- Covers the box round the right front jack of a mobile crane, at a corner that people and slings brush against.
- Right and left are as seen from in front of the vehicle, so this corner is on the driver's left.
- Datum: x to the right from the vehicle's centreline, y back from its front face, z from the top edge of the box's walls.
- Walls: 8 thick, outer faces at x = 435, y = 9 and x = 1,016, open at y = 220. Outside corner radii: 25 at x = 435, 72 at x = 1,016. The cap has to finish flush with them.
- The jack's hose union stands at x = 922, y = 110 and rises 4 above the datum. A spanner must reach it from above.
- The top edges at the front and on the right need a radius of at least 35.
- The box must breathe.
- Loads: a person's weight, knocks.
- 20 needed each year.

The large edge radius decides the piece. Bent sheet can't turn a 40 mm round along the front, round a corner and down the side without a press tool, which 20 a year won't carry. So the cap is solid: S355 plate, 45 thick, flame cut to the walls' outline. The mill then rounds the top edge to 40, which leaves a 5 mm straight land above the weld.

Only the front, the outer corner and the right side get that round. The left side and the back stay square.

A hole of 100 over the union lets its tip stand in the plate and a socket come down on it. Left open in a top that people step on, that hole would let a heel sink 41 before it meets the union. So a pocket round the hole, 107 wide and 5 deep, takes a round steel lid of 106, 5 thick, which rests on a ledge all round. The pocket runs on to the left, 31 wide, for the lid's tab. One countersunk M8 x 20 screw holds the tab, in a thread 16 deep at x = 855, y = 110. The lid is a piece of its own, to be made with the cap: its tab is 30 wide, ends 15 beyond the screw and has corners rounded to 10. With the screw out, a hooked key lifts the lid by a hole of 12 in its middle. The lid lies flush, so that no edge stands up to catch a sling or a foot, and the pocket ends 0.5 short of the round on the right. Two holes of 6.6 vent the box. Before welding, the same two hold the plate down on the mill, so no clamp stands in the cutter's way.

CAD program (build123d, mm):

```python
"""Right box cap."""

from build123d import *

CLEAR = {3: 3.4, 6: 6.6, 8: 9, 10: 11, 12: 13.5, 16: 17.5, 20: 22, 24: 26}
front = -1450
beam_half = 1025
beam_depth = 220
box_set = 9
box_wall = 8
cap_high = 45
cap_round = 40
box_corners = (17, 64)
cap_vents = [(520, 150), (780, 150)]
rail_in = 435
jack_x = 932
jack_y = -1340
cap_port_x = -10
lid_pocket = (107, 5, 31)  # width, depth, and the width of its arm for the lid's tab
lid_screw_x = 855
HIGH = (Align.CENTER, Align.CENTER, Align.MAX)


def outline(*corners):
    """A face through corners (x, y), or (x, y, radius) where one is rounded."""
    area = sum(a[0] * b[1] - b[0] * a[1] for a, b in zip(corners, corners[1:] + corners[:1]))
    face = Face(Wire.make_polygon([c[:2] for c in (corners if area > 0 else corners[::-1])]))
    for x, y, radius in (c for c in corners if len(c) == 3 and c[2]):
        face = face.fillet_2d(radius, [face.vertices().sort_by_distance((x, y, 0))[0]])
    return face


def span(x0, x1, y0, y1, radius=0):
    return outline((x0, y0, radius), (x1, y0, radius), (x1, y1, radius), (x0, y1, radius))


def holes(diameter, places, depth=None):
    with Locations(*places):
        Hole(diameter / 2) if depth is None else Cylinder(diameter / 2, depth, align=HIGH, mode=Mode.SUBTRACT)


side = 1
rounded = True

outer, (small, large) = beam_half - box_set, (r + box_wall for r in box_corners)
with BuildPart() as cap:
    extrude(outline((rail_in, beam_depth), (rail_in, box_set), (outer, box_set, large), (outer, beam_depth)), cap_high)
    if rounded:
        fillet([e for e in cap.edges().group_by(Axis.Z)[-1] if e.center().X > rail_in + 1 and e.center().Y < beam_depth - 1], cap_round)
    extrude(span(rail_in, rail_in + small, box_set, box_set + small) - Pos(rail_in + small, box_set + small) * Face(Wire.make_circle(small)), cap_high, mode=Mode.SUBTRACT)
    holes(100, [(jack_x + cap_port_x, jack_y - front)])
    wide, deep, arm = lid_pocket  # its lid carries a foot over the union
    holes(wide, [(jack_x + cap_port_x, jack_y - front, cap_high)], deep)
    extrude(Pos(0, 0, cap_high - deep) * span(lid_screw_x - arm / 2, jack_x + cap_port_x, jack_y - front - arm / 2, jack_y - front + arm / 2, 10), deep, mode=Mode.SUBTRACT)
    holes(8, [(lid_screw_x, jack_y - front, cap_high - deep)], 16)  # thread M8 for the lid's screw
    holes(6.8, [(lid_screw_x, jack_y - front, cap_high - deep)], 19)  # its tap drill
    holes(CLEAR[6], cap_vents)  # vents, which also hold it for milling
    if side < 0:
        mirror(about=Plane.YZ, mode=Mode.REPLACE)

result = cap.part
```
